Each of the two 6203 bearings in a belt tensioner needs its upper face shielded from grit and splash, so 300,000 of these are wanted a year. The bearing's inner ring stands still, 17 mm inside and 24.4 mm outside; the outer ring starts at 24.9 mm and spins. An M10 flange screw with a 21.9 mm flange clamps the shield on the inner ring with about 15 kN. One pulley has a 40 mm bore round the shield, with small lugs 1 mm high reaching in to 38.6 mm. The other has a lip 1.8 mm high from 36 mm outwards. The same shield must suit both and touch nothing that turns.

The shield has to clamp on a still ring and hover over a spinning one, which a shallow dish does. I press it from 0.8 mm DC01 sheet and plate it with zinc.

The centre is flat out to about 22.3 mm diameter, inside the inner ring's 24.4 mm. The screw's 15 kN spreads over roughly 150 mm², or 100 MPa, which mild steel bears.

From there the sheet rises at 30° to 2.5 mm above the bearing and runs flat to a 38 mm rim. That passes 0.7 mm over the higher lip and 1 mm inside the 40 mm bore, so one part fits both pulleys. The 10.5 mm hole clears the M10 screw. The slope is gentle enough to form in one stroke after blanking and piercing.

The part in CadQuery (millimetres):

```python
"""Dust cover."""

from math import radians, tan
import cadquery as cq

SHOULDER_R = 12
COVER_R, COVER_T, COVER_RISE, COVER_HOLE = 19, 0.8, 2.5, 10.5


def outline(*corners):
    """A closed outline; a third number rounds that corner."""
    points = [c[:2] for c in corners]
    sketch = cq.Sketch().polygon(points + points[:1])
    for x, y, radius in (c for c in corners if len(c) == 3):
        corner = cq.selectors.NearestToPointSelector((x, y, 0))
        sketch = sketch.reset().vertices(corner).fillet(radius)
    return sketch.reset()


def turned(*corners):
    """An outline in (radius, z), revolved about z."""
    return cq.Workplane("XZ").placeSketch(outline(*corners)).revolve(360, (0, 0, 0), (0, 1, 0))


def cover_skin(lift, hole_r=COVER_HOLE / 2, rim_r=COVER_R):
    """The cover's lower face, or with lift its upper one, from the hole to the rim."""
    foot = SHOULDER_R - 0.1 - lift * tan(radians(15))
    return [
        (hole_r, lift),
        (foot, lift, 2.8 - lift),
        (foot + COVER_RISE / tan(radians(30)), COVER_RISE + lift, 2 + lift),
        (rim_r, COVER_RISE + lift),
    ]


result = turned(*cover_skin(0), *reversed(cover_skin(COVER_T)))
```
